Please design the insulating body that guides four carbon brushes onto a starter's commutator.

From the motor's axis: the commutator is 28 mm across. The brushes stand at 0°, 90°, 180° and 270°; each is 8 mm wide, 12 mm high along the axis and 12 mm long. A coil spring, 5.4 mm across, sits in a pocket in the brush that starts at radius 20, and needs 8.5 mm of length there to press with 18.5 N. Underneath lies a steel plate; above, a flat lid with slots through which the brushes' leads rise. Two 3 mm rivets at radius 25.5, at 60° and 240°, clamp all three. At 33° and 213° a screw tip stands 3 mm out of the plate at radius 23.5, with a lead brazed at radius 28. The live brushes' leads come down at 113° and 293°, also at radius 28, and end above the floor; the motor's lead, 5 mm thick, comes in at 315°, 12 mm above the plate. The surrounding bore is 62 mm.

The brushes run hot and shed conducting dust; two of them are live at 12 V. 200,000 a year.

Hot, live brushes rule out a cheap thermoplastic, so the body is phenolic, compression moulded and parted at its underside. Its channels open upward with draft, and there are no snaps.

A ring 61.4 mm across, with a 31 mm hole round the commutator, forms a floor 2.2 mm thick. Four channels stand on it, 8.2 mm wide at the floor, with side walls about 2.5 mm thick. Their outer ends close at radius 28.5, which gives each spring its 8.5 mm. The body is 14.5 mm high, so a 12 mm brush has 0.3 mm of play under the lid.

Between the channels the walls are cut away to the floor, which saves material and leaves room for the leads. There, two posts of 3.8 mm radius carry the rivets' clamping force from lid to plate. Two round cut-outs, open at the floor's rim, clear the screw tips and the brazed leads.

The part in CadQuery (millimetres):

```python
"""Brush holder."""

from math import cos, radians, sin, tan
import cadquery as cq


def polar(r, angle, about=(0, 0)):
    return about[0] + r * cos(radians(angle)), about[1] + r * sin(radians(angle))


POLES = (0, 90, 180, 270)
BRUSH_W = 8
HOLDER_R = 30.7
HOLDER_BORE_R = 15.5
HOLDER_T = 2.2
HOLDER_H = 14.5
EARTH_ANGLES = (33, 213)
RIVET_D = 3
HOLDER_RIVETS = [polar(25.5, a + 27) for a in EARTH_ANGLES]


def drafted(r, z0, z1, angle, at=(0, 0)):
    """A disc raised from height z0 to z1, narrowing by angle on the way."""
    h = abs(z1 - z0)
    end_r = r - h * tan(radians(angle))
    cone = cq.Solid.makeCone(r, end_r, h, cq.Vector(*at, z0), cq.Vector(0, 0, z1 - z0))
    return cq.Workplane(obj=cone)


ring = drafted(HOLDER_R, 0, HOLDER_H, 0.7).cut(drafted(HOLDER_BORE_R, 0, HOLDER_H, -0.7))

# the floor, with a drafted arm across it for each pair of brushes
arm = (
    cq.Workplane("XY", origin=(0, 0, HOLDER_T))
    .rect(80, BRUSH_W + 5.2)
    .extrude(HOLDER_H - HOLDER_T, taper=1)
)
cross = cq.Workplane("XY").circle(HOLDER_R + 3).extrude(HOLDER_T)
for angle in POLES[:2]:
    cross = cross.union(arm.rotate((0, 0, 0), (0, 0, 1), angle))
result = ring.intersect(cross)

# brush channels, drawn at their wide open top
widening = 2 * (HOLDER_H - HOLDER_T) * tan(radians(0.7))
channel = (
    cq.Workplane("XY", origin=(0, 0, HOLDER_H))
    .rect(2 * (HOLDER_R - HOLDER_T) + widening, BRUSH_W + 0.2 + widening)
    .extrude(-(HOLDER_H - HOLDER_T), taper=0.7)
)
for angle in POLES[:2]:
    result = result.cut(channel.rotate((0, 0, 0), (0, 0, 1), angle))

for at, angle in zip(HOLDER_RIVETS, EARTH_ANGLES):  # a post for the rivet; a window over the screw and the earthed pigtail
    result = (
        result.union(drafted(3.8, HOLDER_T, HOLDER_H, 1, at))
        .cut(drafted(RIVET_D / 2 + 0.05, HOLDER_H, 0, -0.5, at))
        .cut(drafted(7, 0, HOLDER_T, -2, polar(27, angle)))
    )
```
